The rod carries an air cylinder's thrust to the work, and a locking ring grips it. Positions run forward from the shoulder that meets the piston.
- Piston: 14.5 mm long, with a 12 mm pilot bore 4.6 mm deep, then M8 x 1. This joint must be airtight and takes 2.2 kN of pull.
- With the rod in, the housing's front face is at 73 mm; with it out, at 42.5 mm.
- The ring has a 16.00 mm bore and needs about 0.03 mm of play. It grips between 24 and 55 mm, with up to 4.4 kN on each of two small contacts, at an estimated 2.1 GPa.
- Seals for a 16 mm rod are pushed on from the front end.
- The front end is M14 x 1.5. It takes an 8 mm nut and then 14 mm of a tapped bar.
- The rod must be held against turning while these are tightened.
- 3,000 a year.

The grip pressure settles the surface. C45 is turned, threaded and milled soft, then only the running length is induction hardened; at 55 HRC it bears about 3 GPa. It is ground to 15.93 mm, and 20 µm of hard chrome brings it to 15.97 mm, which gives the 0.03 mm of play.

At the piston end, an 11.96 mm pilot carries an O-ring groove, and M8 x 1 draws the shoulder tight. The weakest section is the 6.6 mm relief behind the pilot: 2200 N / 34 mm² = 64 MPa.

The front end has 23.5 mm of length from 78 mm on: 1.5 mm to the nut, 8 mm of nut and 14 mm in the bar. A 3 mm relief ends the thread.

Two flats, 14 mm across and 3.2 mm long, take a spanner. They start at 74.8 mm, so they stay outside the housing even with the rod in. Each runs out in a 30° ramp, which the seal lips climb at assembly instead of meeting a step.

The model, in FreeCAD:

```python
"""Piston rod. z = 0 is its rear end, at the M8 thread, and +Z runs forward; the shoulder that meets the piston is at z = 14.3."""

import math
import FreeCAD as App
import Part
from FreeCAD import Vector

ROD = 16
EDGE = 0.2  # broken edge
RAMP_ANGLE = 30  # lead-in for sliding seals
RAMP = math.tan(math.radians(RAMP_ANGLE))
TUBE_L = 63
REAR_RECESS_DEPTH = 1
CLOSURE_T = 5.5
GLAND_W = 2
GLAND_DEPTH = 1.2
BUMPER_PROUD = 1
PISTON_Y = REAR_RECESS_DEPTH + CLOSURE_T + BUMPER_PROUD
PISTON_L = 14.5
PILOT_D, PILOT_L = 12, 4.6
PISTON_THREAD = 8
LOCK_L = 32
ROD_D = 15.93  # as ground; 20 um of hard chrome bring it to 16 f7
ROD_Y = PISTON_Y + 0.2
ROD_OUT = 28.5
ROD_L = TUBE_L + LOCK_L + ROD_OUT - ROD_Y
ROD_SHOULDER = PISTON_Y + PISTON_L - ROD_Y
ROD_THREAD = 14
ROD_END_L = 23.5
ROD_RELIEF_D, ROD_RELIEF_W = 11.8, 3
ROD_LEAD_L = 1  # eases the seals onto the rod
PISTON_RELIEF_D, PISTON_RELIEF_W = 6.6, 1.5
PILOT_PLAY = 0.04
CENTRE_DEPTH, CENTRE_ANGLE = 3, 60  # centre hole in the rod end
FLATS, FLATS_L = 14, 3.2  # each runs out in a ramp, which the seals' lips climb at assembly
PILOT_Z = ROD_SHOULDER - PILOT_L + EDGE
ROD_END_Z = ROD_L - ROD_END_L
GLAND_Z = PILOT_Z + 1.1


def step(d, z0, z1, rear=0.0, front=0.0):
    """One diameter of a contour from z0 to z1, chamfered at either end."""
    start = [(d - 2 * rear, z0), (d, z0 + rear)] if rear else [(d, z0)]
    end = [(d, z1 - front), (d - 2 * front, z1)] if front else [(d, z1)]
    return start + end


ROD_OUTSIDE = (step(PISTON_THREAD, 0, PILOT_Z - PISTON_RELIEF_W, rear=0.7)
               + step(PISTON_RELIEF_D, PILOT_Z - PISTON_RELIEF_W, PILOT_Z)
               + step(PILOT_D - PILOT_PLAY, PILOT_Z, GLAND_Z, rear=EDGE)
               + step(PILOT_D - 2 * GLAND_DEPTH, GLAND_Z, GLAND_Z + GLAND_W)
               + step(PILOT_D - PILOT_PLAY, GLAND_Z + GLAND_W, ROD_SHOULDER)
               + step(ROD_D, ROD_SHOULDER, ROD_END_Z - ROD_LEAD_L, rear=EDGE)
               + [(ROD_D - 2 * ROD_LEAD_L * RAMP, ROD_END_Z)]
               + step(ROD_RELIEF_D, ROD_END_Z, ROD_END_Z + ROD_RELIEF_W)
               + step(ROD_THREAD, ROD_END_Z + ROD_RELIEF_W, ROD_L, front=1))
CENTRE = [(2 * CENTRE_DEPTH * math.tan(math.radians(CENTRE_ANGLE / 2)), ROD_L), (0, ROD_L - CENTRE_DEPTH)]


def profile(points, x=0.0):
    """A closed face through (y, z) points, square to the X axis."""
    corners = [Vector(x, y, z) for y, z in points]
    return Part.Face(Part.makePolygon(corners + corners[:1]))


half = profile([(d / 2, z) for d, z in [(0, 0)] + ROD_OUTSIDE + CENTRE])
rod = half.revolve(Vector(0, 0, 0), Vector(0, 0, 1), 360)

foot, rise = ROD_END_Z - FLATS_L, (ROD - FLATS) / 2
flat = profile([(FLATS / 2, ROD_END_Z), (FLATS / 2, foot), (ROD / 2, foot - rise / RAMP), (ROD / 2, ROD_END_Z)],
               x=-ROD).extrude(Vector(2 * ROD, 0, 0))
rod = rod.cut(flat)
rod = rod.cut(flat.rotated(Vector(0, 0, 0), Vector(0, 0, 1), 180))

result = rod
Part.show(result)
```
